Blower air, 200 m³/h at 0.2 bar at most, has to get from a hose under the feeder's floor into the sloping duct that speeds up the caps.

All heights are from the top of the perforated floor. The hose has a bore of 70 mm and comes up to -10; give it 40 mm to grip. The floor has a hole of 82, and on it lies a loose flange, 4 mm thick with a bore of 71. A clamp 20 mm wide, for a diameter of 70, sits directly on that flange and takes the part's share of the duct's weight, about 50 N. The duct is stainless, 80 mm wide, and slopes at 20 degrees. Its underside crosses the part's axis at 521, round an air hole of 54. Sixty sets a year.

Hose, flange and clamp all ask for an outside of 70 mm, so a plain tube of that size serves from end to end. With a wall of 1.5 mm its bore is 67, and 200 m³/h flows at about 16 m/s. Pressure and weight hardly stress it; the wall is there for welding and to stand up to the clamps.

I saw it from stainless 304 tube, which welds to the duct. The lower end is square and reaches to -50, so that 40 mm enters the hose. The upper end is mitred at 20 degrees and stands flat against the duct's underside, with 5 mm of duct beyond it on each side for the weld. On its axis the tube is 571 mm long.

It has no shoulder or hole. The clamp can grip it at any height, so the duct can be raised or lowered before it is tightened.

CAD program (CadQuery, mm):

```python
"""Air riser. The top of the perforated floor is at z = 740."""

import cadquery as cq

HOSE_BORE = 70
SHEET = 2
RIM_Z = 1405
EXIT_SLOPE = 20
LANE_H = 15
DEAD_TOP = RIM_Z - 1
TURN_X = -300
TURN_R = 60
TURN_Z = DEAD_TOP + LANE_H - TURN_R
EXIT_WALL = 30
DECK_T = 1.5
RISER_X = -305
RISER_LOW = 690
RISER_WALL = 1.5

HALF_TURN = cq.Location((TURN_X - RISER_X, 0, TURN_Z))
SLOPE = HALF_TURN * cq.Location((0, 0, 0), (0, 1, 0), EXIT_SLOPE) * cq.Location((0, 0, -TURN_R - SHEET))  # the duct's top face, on which the caps slide
DUCT_LOW = -DECK_T - EXIT_WALL
DUCT_FLOOR = SLOPE * cq.Location((0, 0, DUCT_LOW))

above_floor = (
    cq.Workplane(cq.Plane(DUCT_FLOOR))
    .rect(4 * HOSE_BORE, 4 * HOSE_BORE)
    .extrude(4 * HOSE_BORE)
)

riser = (
    cq.Workplane("XY", origin=(0, 0, RISER_LOW))
    .circle(HOSE_BORE / 2)
    .circle(HOSE_BORE / 2 - RISER_WALL)
    .extrude(TURN_Z - RISER_LOW)
    .cut(above_floor)
)

result = riser
```
